Between the greased gear and the dry motor of an 85 mm actuator stands this plate. Angles run clockwise from the top, seen from the front. Distances run rearward from its joint with the housing, where it closes a 64 × 1 O-ring, takes a 2 mm dowel 35.3 mm above the axis and passes twelve M3 and four M2.5 screws on a 78.5 mm circle, from 15° and 30°. The M2.5 heads sit on spring washers, 5.1 × 0.6 mm. A ring gear, 62.99 mm across, enters 1.7 mm; it brings 11 N m, twelve M2 screws entering 3 mm on a 52 mm circle from 15°, and a dowel at the bottom. A 34.6 × 0.5 washer lies behind it with 0.2 mm of play. The 12 mm shaft has an 18 × 3 seal, and a 19 × 6 bearing at 6.9 to 12.9 mm. A cover of 60 mm bore seats at 8 mm, with four M3 screws on a 71.3 mm circle from 60°. Coil insulation starts at 8.2 mm, its 57 mm rim at 10.1 mm; a rotor cup of 26 mm bore starts at 10 mm, its floor at 16.3 mm. 2,000 a year.

Gear, shaft and cover must share one axis, so their seats are turned from a slug of 6061-T6, light enough for a disc 85 mm across. Holes and screw-head room are milled.

From the front the bores step down: 63 mm for the gear's rim, 35 mm for the washer, 18 mm for the seal. From the rear comes the bearing's seat, in a hub 24 mm across that reaches back to 15.5 mm, inside the rotor cup with 1 mm all round. A circlip groove holds the bearing.

The M2 holes are blind, so grease can't pass the seal by way of a screw. Their cores end 0.8 mm short of the motor side. There the face is sunk to 7.6 mm to clear the coils.

A spigot 59.98 mm across and 2 mm high centres the cover, and its 57.8 mm inside lets the insulation's rim enter with 0.4 mm all round if the stator sits forward. Four scallops, 2.7 mm deep, make room for the M2.5 heads, which on their washers stand 0.4 mm proud, clear of the cover.

The part in FreeCAD (millimetres):

```python
"""Motor plate, built rearward from its joint with the housing at z = 0; y is up.

A name in _AT is a distance behind the actuator's output face, which lies 20.5 ahead of that joint, and one in _CLOCK an angle clockwise from the top, seen from the front.
"""

import math
import FreeCAD as App
import Part
from FreeCAD import Vector

LEAD_IN = 0.3  # chamfer on seats, pilots and edges
EDGE_BREAK = 0.15
PILOT_PLAY = 0.02
REAR_OD, REAR_W, REAR_PRESS = 19, 6, 0.008  # in an M7 seat
SHAFT_SEAL_OD = 18
SHAFT_SEAL_W = 3
CLIP_GROOVE_D = 20
CLIP_GROOVE_W = 1.1
DOWEL_L = 6
DOWEL_IN = 3.3
DOWEL_SLIP_D = 2.1
FLEX_L = 9.8
MESH_AT, GEARS_APART = 17.3, 0.4  # the plane between this ring gear and the output's own
TEETH_L = (FLEX_L - GEARS_APART) / 2
WASHER_T = 0.5
WASHER_ROOM_D = 35
FLEX_PLAY = 0.2
WASHER_ROOM = FLEX_PLAY + WASHER_T  # the washer is shut in behind the ends of the ring gear's teeth
GEAR_SCREWS, GEAR_THREAD_L, GEAR_CORE_L = 12, 4.5, 5.1  # M2 in this plate, for the ring gear; blind, with full thread for 3.5 and the screw 3 in
FLANGE_D = 85
SEAM_AT = 20.5
BOLT_CIRCLE = 78.5
MOUNT_HOLES = 12
MOUNT_D = 3.2
MOUNT_CLOCK = 15
CASE_SCREWS = 4
CASE_CLOCK = 30
CASE_DOWEL_R, CASE_DOWEL_CLOCK = 35.3, 0
REGISTER_D = 63  # in housing and motor plate, which the gear's rim sets in line
FIXED_AT, FIXED_L = MESH_AT + GEARS_APART / 2, TEETH_L
GEAR_CIRCLE = 52
GEAR_CLOCK = 15
GEAR_DOWEL_CLOCK = 180
PLATE_T = 8
SCALLOP_W, SCALLOP_DEPTH, SCALLOP_MOUTH_R = 6.8, 2.7, 2.5
REGISTER_DEPTH = FIXED_AT + FIXED_L - SEAM_AT  # takes the fixed gear
WEB_BORE, REAR_AT = 14, 27.4
CLIP_GROOVE = (REAR_AT + REAR_W - SEAM_AT, REAR_AT + REAR_W + CLIP_GROOVE_W - SEAM_AT)
HUB_D, HUB_L = 24, 15.5
SPIGOT_ID, SPIGOT_L, PLATE_FLOOR = 57.8, 2, 7.6  # the insulation's rim can enter the spigot if the stator sits forward
LUGS = 4
LUG_CIRCLE = 71.3
LUG_CLOCK = 60
STATOR_OD = 60
M2 = 2
M2_DRILL = 1.6
M25_CLEAR = 2.7
M3 = 3


def clock(radius, angle):
    return -radius * math.sin(math.radians(angle)), radius * math.cos(math.radians(angle))


def circle_of(diameter, count, first):
    return [clock(diameter / 2, first + k * 360 / count) for k in range(count)]


MOUNT_POINTS = circle_of(BOLT_CIRCLE, MOUNT_HOLES, MOUNT_CLOCK)
CASE_POINTS = circle_of(BOLT_CIRCLE, CASE_SCREWS, CASE_CLOCK)
LUG_POINTS = circle_of(LUG_CIRCLE, LUGS, LUG_CLOCK)
GEAR_POINTS = circle_of(GEAR_CIRCLE, GEAR_SCREWS, GEAR_CLOCK)
CASE_DOWEL_POINT = clock(CASE_DOWEL_R, CASE_DOWEL_CLOCK)
GEAR_DOWEL_POINT = clock(GEAR_CIRCLE / 2, GEAR_DOWEL_CLOCK)
REAR_SEAT, SPIGOT_D = REAR_OD - REAR_PRESS, STATOR_OD - PILOT_PLAY
SHAFT_SEAL_Z = REGISTER_DEPTH + WASHER_ROOM + 0.3  # the seal lies a little under the washer's seat
PLATE_OUTSIDE = [(FLANGE_D, 0, LEAD_IN), (FLANGE_D, PLATE_T, EDGE_BREAK), (SPIGOT_D, PLATE_T, -0.2), (SPIGOT_D, PLATE_T + SPIGOT_L, LEAD_IN),
                 (HUB_D, PLATE_T + SPIGOT_L), (HUB_D, HUB_L, LEAD_IN)]
PLATE_INSIDE = [(REGISTER_D, 0, LEAD_IN), (REGISTER_D, REGISTER_DEPTH, -0.2), (WASHER_ROOM_D, REGISTER_DEPTH, LEAD_IN), (WASHER_ROOM_D, REGISTER_DEPTH + WASHER_ROOM, -0.2),
                (SHAFT_SEAL_OD, REGISTER_DEPTH + WASHER_ROOM, LEAD_IN), (SHAFT_SEAL_OD, SHAFT_SEAL_Z + SHAFT_SEAL_W, -0.2), (WEB_BORE, SHAFT_SEAL_Z + SHAFT_SEAL_W),
                (WEB_BORE, REAR_AT - SEAM_AT), (REAR_SEAT, REAR_AT - SEAM_AT, -0.2), (REAR_SEAT, HUB_L, LEAD_IN)]


def half_section(outline):
    """The face to revolve, from a closed turned outline.

    A third number at a square corner is its chamfer, or its fillet if negative.
    """
    points = [Vector(d / 2, 0, z) for d, z, *_ in outline]
    corners = []
    for k, (d, z, *corner) in enumerate(outline):
        p = points[k]
        if not corner:
            corners.append((p, p, None))
            continue
        size = abs(corner[0])
        back = (points[k - 1] - p).normalize() * size
        ahead = (points[(k + 1) % len(points)] - p).normalize() * size
        start, end = p + back, p + ahead
        if corner[0] > 0:
            curve = Part.LineSegment(start, end)
        else:
            curve = Part.Arc(start, p + (back + ahead) * (1 - math.sqrt(0.5)), end)
        corners.append((start, end, curve.toShape()))
    edges = []
    for k, (start, end, edge) in enumerate(corners):
        edges.append(Part.LineSegment(corners[k - 1][1], start).toShape())
        if edge:
            edges.append(edge)
    return Part.Face(Part.Wire(edges))


def turned(outline):
    solid = half_section(outline).revolve(Vector(0, 0, 0), Vector(0, 0, 1), 360)
    if solid.Volume < 0:
        solid.reverse()
    return solid


def band(inner, outer, front, rear):
    return turned([(inner, front), (outer, front), (outer, rear), (inner, rear)])


def drilled(diameter, depth):
    """A blind hole with the drill's point, from z = 0 down."""
    return turned([(0, 0), (diameter, 0), (diameter, -depth), (0, -depth - 0.18 * diameter)])


def from_front(hole, points, z=0):
    """For holes that go in from the front."""
    turn = App.Rotation(Vector(1, 0, 0), 180)
    return [hole.transformed(App.Placement(Vector(x, y, z), turn).toMatrix()) for x, y in points]


def blind_thread():
    """M2 for a gear's screw, with a flat-bottomed core hole, from z = 0 down."""
    return turned([(0, 0), (M2, 0), (M2, -GEAR_THREAD_L), (M2_DRILL, -GEAR_THREAD_L), (M2_DRILL, -GEAR_CORE_L), (0, -GEAR_CORE_L)])


def scallop():
    """Room for a case screw's head, on the x axis."""
    rim_r, slot_r, x = FLANGE_D / 2, SCALLOP_W / 2, BOLT_CIRCLE / 2
    outer_x, side = x + SCALLOP_W, 1.5 * SCALLOP_W

    # centre of the fillet between the slot's side and the rim
    mouth_y = slot_r + SCALLOP_MOUTH_R
    mouth_x = math.sqrt((rim_r - SCALLOP_MOUTH_R) ** 2 - mouth_y ** 2)
    mouth_angle = math.atan2(mouth_y, mouth_x)
    side_angle = math.asin(side / rim_r)
    fillet_angle = (mouth_angle - math.pi / 2) / 2
    rim_angle = (mouth_angle + side_angle) / 2

    def flank(s):
        """One side of the outline, from the slot's round end outward; s is the sign of y."""
        slot_end = Vector(mouth_x, s * slot_r, 0)
        fillet_middle = Vector(mouth_x + SCALLOP_MOUTH_R * math.cos(fillet_angle), s * (mouth_y + SCALLOP_MOUTH_R * math.sin(fillet_angle)), 0)
        rim_start = Vector(rim_r * math.cos(mouth_angle), s * rim_r * math.sin(mouth_angle), 0)
        rim_middle = Vector(rim_r * math.cos(rim_angle), s * rim_r * math.sin(rim_angle), 0)
        rim_end = Vector(rim_r * math.cos(side_angle), s * side, 0)
        return [Part.LineSegment(Vector(x, s * slot_r, 0), slot_end).toShape(),
                Part.Arc(slot_end, fillet_middle, rim_start).toShape(),
                Part.Arc(rim_start, rim_middle, rim_end).toShape(),
                Part.LineSegment(rim_end, Vector(outer_x, s * side, 0)).toShape()]

    round_end = Part.Arc(Vector(x, -slot_r, 0), Vector(x - slot_r, 0, 0), Vector(x, slot_r, 0)).toShape()
    outer_side = Part.LineSegment(Vector(outer_x, side, 0), Vector(outer_x, -side, 0)).toShape()
    return Part.Face(Part.Wire([round_end] + flank(1) + [outer_side] + flank(-1)[::-1]))


plate = turned(PLATE_OUTSIDE + PLATE_INSIDE[::-1])
plate = plate.cut(band(REAR_OD - 1, CLIP_GROOVE_D, *CLIP_GROOVE))
plate = plate.cut(band(HUB_D, SPIGOT_ID, PLATE_FLOOR, HUB_L)).removeSplitter()  # room for the coils

mouth = scallop().extrude(Vector(0, 0, SCALLOP_DEPTH)).translated(Vector(0, 0, PLATE_T - SCALLOP_DEPTH))
for k in range(CASE_SCREWS):
    plate = plate.cut(mouth.rotated(Vector(0, 0, 0), Vector(0, 0, 1), 90 + CASE_CLOCK + k * 360 / CASE_SCREWS))

holes = []
for points, diameter in ((MOUNT_POINTS, MOUNT_D), (CASE_POINTS, M25_CLEAR), (LUG_POINTS, M3)):
    holes += [Part.makeCylinder(diameter / 2, PLATE_T + 2, Vector(x, y, -1)) for x, y in points]
holes += from_front(blind_thread(), GEAR_POINTS, REGISTER_DEPTH)  # blind, so that no grease gets past the shaft seal
dowel_hole = drilled(DOWEL_SLIP_D, DOWEL_L - DOWEL_IN + 0.5)
holes += from_front(dowel_hole, [CASE_DOWEL_POINT]) + from_front(dowel_hole, [GEAR_DOWEL_POINT], REGISTER_DEPTH)
plate = plate.cut(holes)

result = plate.removeSplitter()
Part.show(result)
```
